Design the fixed table that carries a robot's lifting screw, guides and motor; 150 a year. Origin: screw axis, x left, y aft, mm.

- Four posts with Ø12 spigots, M6, at (±100,±40). The screw pushes with 1.1 kN, or 2.1 kN if jammed.
- Bearing block above: Ø40 pilot, four M5 on Ø58 at 45°. Brake below: three M4 on Ø74 from 0°.
- Ø16 rods at (±96,±90), tipping with 134 N m together. Their Ø28 bushes start 7 below the top face; each housing has four M4 on Ø45 at 45°.
- Motor, 60 square, passes through at y -81.3 and slides 8 aft, 3 forward. Its M5 screws: (±46, -99.3), (±46, -77.3).
- Frame ribs at x ±119.6. At y 0 a 6 mm cable comes in through a gap in each rib and dips under the table; it moves up 6.8 with its wheel, and would then touch the table's edge.
- M4: (64, -55), (64, 35), (-56, ±9). M3 for a circuit board: (±66, 49), (±66, 105).
- Thin leads pass at (102,12), (-85,-22).

Screw, rods and posts must stand true to one another, so their seats decide the process. The outline is laser-cut from 10 mm 6061-T6. Pilot, bush seats, post holes and slots are then milled in one setting.

The plate is 236 × 224 mm, 1.6 mm clear of each rib. The motor gets a 64 mm wide bay, open at the front, so it slides in with its belt. Four slots 16.5 mm long give its screws the full 11 mm of travel. Each bush seat is 28 mm across and 7 mm deep, with a 17 mm hole below for the rod. A shallow notch in each side edge clears the cable.

The weakest section crosses the pilot, between the motor bay and an opening under the circuit board: about 59 mm of metal. Jammed, 2.1 kN over the posts' 200 mm makes 105 N m, or 105,000 / (59 × 10² / 6) = 107 MPa, under half of the alloy's yield.

The part in build123d (millimetres):

```python
"""Lift table."""

import math
from build123d import *

SIDES = (1, -1)  # left, right


def both(*spots):
    """Each spot on the left and on the right."""
    return [(side * x, *rest) for x, *rest in spots for side in SIDES]


def grid(dx, dy, about=(0, 0)):
    return [(about[0] + i * dx / 2, about[1] + j * dy / 2) for j in (-1, 1) for i in SIDES]


def shifted(spots, x, y):
    return [(x + u, y + v) for u, v in spots]


def circle(d, count, start=0):
    turns = [math.radians(start + 360 * k / count) for k in range(count)]
    return [(d / 2 * math.cos(t), d / 2 * math.sin(t)) for t in turns]


EDGE = 0.5  # lead-in chamfer
CLEAR = {3: 3.4, 4: 4.5, 5: 5.5, 6: 6.6, 8: 9}  # ISO 273
TABLE_T = 10
TABLE_W = 236
TABLE_L = 224
TABLE_POSTS = grid(200, 80)
POST_PILOT = 12
GUIDE_X, GUIDE_Y, ROD_D = 96, 90, 16
GUIDES, GUIDE_SCREWS = grid(2 * GUIDE_X, 2 * GUIDE_Y), circle(45, 4, 45)
BALL_BUSH_D = 28
BUSH_SEAT = 7  # the lower bush stands this deep in the table, and is the housing's pilot
BLOCK_PILOT = 40
BLOCK_SCREWS = circle(58, 4, 45)
LIFT_BRAKE_SCREWS = circle(74, 3)
MOTOR_Y = -81.3  # centres of a 375-5M belt
MOTOR_W = 60
MOTOR_WAY = MOTOR_W + 4
TENSION_SCREWS = grid(92, 22, (0, -7))
BELT_EASE, BELT_TAKE_UP = 8, 3  # the motor slides in until the belt passes the flanges, and out to tighten it
TENSION_SLOTS, TENSION_SLOT = shifted(TENSION_SCREWS, 0, MOTOR_Y + (BELT_EASE - BELT_TAKE_UP) / 2), BELT_EASE + BELT_TAKE_UP + CLEAR[5]
SWITCH_X = -40
SWITCH_FOOT_SCREWS = [(-16, -9), (-16, 9)]
BELT_LEAD_AT, LIFT_BRAKE_LEAD_AT = (-85, -22), (102, 12)
TABLE_NOTCH = (9, 10)  # half of it lies in each side edge: way for the 6 mm cable as its wheel rises
LIFT_DRIVER_AT = (64, -10)
LIFT_DRIVER_SCREWS = [(0, -45), (0, 45)]
BOARD_Y = 77
BOARD_SCREWS = grid(132, 56)
CUT = Mode.SUBTRACT


def block(size, x=0, y=0, z=0, r=0, mode=Mode.ADD):
    """A box standing on a point, with rounded upright edges."""
    with BuildSketch(Plane((x, y, z))) as plan:
        if r:
            RectangleRounded(size[0], size[1], r)
        else:
            Rectangle(size[0], size[1])
    extrude(plan.sketch, size[2], mode=mode)


def holes(d, spots=((0, 0),)):
    with Locations(*spots):
        Hole(d / 2)


TABLE_GUIDE_SCREWS = [spot for guide in GUIDES for spot in shifted(GUIDE_SCREWS, *guide)]

with BuildPart() as table:
    block((TABLE_W, TABLE_L, TABLE_T), r=6)
    block((MOTOR_WAY, MOTOR_W + 30, TABLE_T), 0, MOTOR_Y + BELT_EASE - 14, r=3, mode=CUT)
    with BuildSketch():
        with Locations(*TENSION_SLOTS):
            SlotOverall(TENSION_SLOT, CLEAR[5], rotation=90)
        with Locations((0, BOARD_Y)):
            RectangleRounded(100, 40, 10)
        with Locations(*both((TABLE_W / 2, 0))):
            RectangleRounded(*TABLE_NOTCH, 3)
    extrude(amount=TABLE_T, mode=CUT)
    with Locations((0, 0, TABLE_T)):
        CounterSinkHole(BLOCK_PILOT / 2, BLOCK_PILOT / 2 + EDGE, counter_sink_angle=90)
    with Locations(*[(x, y, TABLE_T) for x, y in GUIDES]):
        CounterSinkHole(BALL_BUSH_D / 2, BALL_BUSH_D / 2 + EDGE, BUSH_SEAT, 90)
    holes(ROD_D + 1, GUIDES)
    holes(10, [BELT_LEAD_AT, LIFT_BRAKE_LEAD_AT])  # too small for a finger
    holes(POST_PILOT, TABLE_POSTS)
    holes(5, BLOCK_SCREWS)
    holes(4, TABLE_GUIDE_SCREWS + LIFT_BRAKE_SCREWS + shifted(LIFT_DRIVER_SCREWS, *LIFT_DRIVER_AT) + shifted(SWITCH_FOOT_SCREWS, SWITCH_X, 0))
    holes(3, shifted(BOARD_SCREWS, 0, BOARD_Y))

result = table.part
```
